A long grit tray slides out sideways from a brush head. This is its outer end: it closes the opening and carries the handle.

Datum: head's front (y, to the rear) and 5 mm below the tread cleats (z), on the outside of the side plate.
- Tray: a channel, y 135 to 162, fixed to the back of this part. Its floor is at z 102; its front side rises to z 124 and its rear side to z 140.
- Opening to cover: y 134 to 163, z 101 to 142.
- Thumb screw: M5 at y 175, z 120.
- Air slots to keep open: y 61 to 107, z 104 to 140; and y 189 to 215, z 106 to 168.
- Dowel, 6 mm, standing proud at y 46, z 146.
- Handle: 8 mm rod, feet 114 mm apart about y 97, pointing outward and 35° up, with the middle of its grip at z 212. The head's top is at z 178.
- Pull on the handle: 100 N.
- 300 a year, wet.

The shape threads between the air slots. A tongue from y 123 to y 187 covers the opening with at least 7 mm of lap, takes the thumb screw and ends 2 mm before the rear slots. A band then runs forward above the front slots and the dowel to y 30, so that the handle can sit about y 97.

Above the head's top the sheet bends inward by 35°. The handle's feet then stand square on the flap and point 35° up, and a hand clears the head.

It is 3 mm 304, laser-cut with one bend, and welds to the tray and handle. A 100 N pull bends it most across the slanting neck just above the tray, from y 123, z 132 to y 169, z 159. The hand pulls straight out at y 97, z 212, which lies 82 mm off that line. There 8,200 N mm acts on a section 53 mm wide. In 2 mm sheet that would give about 232 MPa, 10% over the yield of 210 MPa. In 3 mm it gives 103 MPa, just under half the yield.

CAD program (build123d, mm):

```python
"""Tray face. y and z are the brief's; x runs outward from the head's middle, so the side plate's outside lies at x 250."""

from build123d import *

HEAD_HALF = 250
HEAD_TOP = 178
SKIN_T = 3  # in 2 the neck above the tray would yield
HANDLE_Y = 97
HANDLE_SPAN = 114
HANDLE_TILT = 35
HOOD_Z = 102
TRAY_Y = (135, 162)
THUMB_AT = (175, 120)
CLEAR = {3: 3.4, 4: 4.5, 5: 5.5, 6: 6.6, 8: 9}
X, Y, Z = Vector(1, 0, 0), Vector(0, 1, 0), Vector(0, 0, 1)


def rounded(points, radii=0, inset=0):
    """A polygon with a radius at each corner, drawn in by inset."""
    face = Face(Wire.make_polygon(points))
    face = face if face.normal_at().Z > 0 else Face(Wire.make_polygon(points[::-1]))
    for point, r in zip(points, radii if isinstance(radii, (list, tuple)) else [radii] * len(points)):
        if r:
            face = face.fillet_2d(r, [min(face.vertices(), key=lambda v: (Vector(v) - Vector(point)).length)])
    return Face(face.outer_wire().offset_2d(-inset)) if inset else face


def folded(line, t):
    """The section of a sheet t thick that lies left of a line, bent at each corner on an inner radius of t."""
    line = [Vector(p) for p in line]
    lefts = [Z.cross(b - a).normalized() for a, b in zip(line, line[1:])]
    mitres = [lefts[0], *((a + b) / (1 + a.dot(b)) for a, b in zip(lefts, lefts[1:])), lefts[-1]]
    radii = [0, *(2 * t if a.cross(b).Z > 0 else t for a, b in zip(lefts, lefts[1:])), 0]
    far = [p + m * t for p, m in zip(line, mitres)]
    return rounded(line + far[::-1], radii + [r and 3 * t - r for r in radii[::-1]])


def prism(face, plane, start, end):
    return Solid.extrude(plane.offset(start) * face, plane.z_dir * (end - start))


def holes(plane, points, d, reach=8):
    """Cutters for holes through a wall that lies within reach of a plane."""
    return [Solid.make_cylinder(d / 2, 2 * reach, Plane(plane.from_local_coords((*p, -reach)), plane.x_dir, plane.z_dir)) for p in points]


def across(y):
    """The upright plane at y, with the product's x and z as its axes."""
    return Plane.XZ.offset(-y)


HANDLE_WAY = X.rotate(Axis.Y, -HANDLE_TILT)
FACE_KNEE = Vector(HEAD_HALF + SKIN_T, 0, HEAD_TOP + 3)

tip, half = FACE_KNEE + HANDLE_WAY.cross(Y) * 20, HANDLE_SPAN / 2 + 10
y0, y1 = HANDLE_Y - half, HANDLE_Y + half
outline = [(y0, HEAD_TOP - 4), (y0, HEAD_TOP - 14), (TRAY_Y[0] - 12, HEAD_TOP - 40), (TRAY_Y[0] - 12, HOOD_Z - 8), (THUMB_AT[0] + 12, HOOD_Z - 8), (THUMB_AT[0] + 12, THUMB_AT[1] + 20), (y1, HEAD_TOP - 14), (y1, HEAD_TOP - 4)]
with BuildPart() as face:
    add(prism(rounded(outline, [0, 4, 10, 5, 5, 10, 6, 0]), Plane.YZ, HEAD_HALF, FACE_KNEE.X))
    add(prism(folded([(FACE_KNEE.X, HEAD_TOP - 4), (FACE_KNEE.X, FACE_KNEE.Z), (tip.X, tip.Z)], SKIN_T), across(0), -y0, -y1))
    add(holes(Plane.YZ.offset(HEAD_HALF), [THUMB_AT], CLEAR[5]), mode=Mode.SUBTRACT)

result = face.part
```
